A machine base holds a gearmotor that needs cooling air. Each of its four side windows gets a removable panel that lets air through and keeps falling powder out.

- Yearly need: 480.
- The window is 156 x 122 mm, upright, with 8 mm corner radii, in a 3 mm steel wall.
- M4 nuts sit in the wall at 85 mm either side of the window's centre and 68 mm above and below it.
- The panel is taken off for service with a hand tool.
- No load beyond handling.
- The air around carries fine coating powder, which settles from above.

Plain slots would pass air but also let powder fall in, so the openings are louvres whose mouths face down. A turret press cuts the blank and holes and forms the louvres with one standard tool, so there is no die to pay for.

The panel is 1.5 mm DC01, 184 x 150 mm. It laps the window by 14 mm all round, which covers the nuts and closes the joint. Four 4.5 mm holes take the M4 screws.

Five louvres, 56 mm long and 23 mm apart, stand in one column within the window. Each rises 5 mm and leaves a mouth 3.5 mm high, about 170 mm², so a panel passes air through some 870 mm². The louvres also stiffen the thin sheet. Whether that cools the motor enough has to be measured on the machine.

The part in CadQuery (millimetres):

```python
"""Side panel."""

import cadquery as cq

CLEAR = {3: 3.4, 4: 4.5, 5: 5.5, 6: 6.6, 8: 9, 10: 11, 12: 13.5, 16: 17.5}
PANEL_T = 1.5
PANEL_SCREW_INSET = 7
SIDE_PANEL_W = 184
SIDE_PANEL_H = 150
LOUVRE_L, LOUVRE_W, LOUVRE_H, LOUVRE_PITCH, LOUVRE_ROWS = 56, 12, 5, 23, 5
SIDE_BANKS = (0,)
SIDE_PANEL_SCREWS = [(i * (SIDE_PANEL_W / 2 - PANEL_SCREW_INSET), k * (SIDE_PANEL_H / 2 - PANEL_SCREW_INSET)) for i in (-1, 1) for k in (-1, 1)]


def mirrored(half):
    """A closed outline from its right half."""
    return [*half, *[(-x, y) for x, y in reversed(half)]]


def louvre_places(banks):
    return [(x, (k - (LOUVRE_ROWS - 1) / 2) * LOUVRE_PITCH) for x in banks for k in range(LOUVRE_ROWS)]


width = SIDE_PANEL_W
height = SIDE_PANEL_H
banks = SIDE_BANKS
screws = SIDE_PANEL_SCREWS

# one louvre, open toward -y
ends = (
    cq.Workplane("XZ")
    .polyline(mirrored([(LOUVRE_L / 2, 0), (LOUVRE_L / 2 - LOUVRE_H, LOUVRE_H)]))
    .close()
    .extrude(LOUVRE_W, both=True)
)
form = (
    cq.Workplane("YZ")
    .polyline([(-LOUVRE_W / 2, 0), (LOUVRE_W / 2, 0), (-LOUVRE_W / 2, LOUVRE_H)])
    .close()
    .extrude(LOUVRE_L / 2, both=True)
    .intersect(ends)
)

panel = (
    cq.Workplane("XY")
    .rect(width, height)
    .pushPoints(screws)
    .circle(CLEAR[4] / 2)
    .extrude(PANEL_T)
)
for x, y in louvre_places(banks):
    panel = panel.union(form.translate((x, y, PANEL_T))).cut(form.translate((x, y, 0)))

result = panel
```
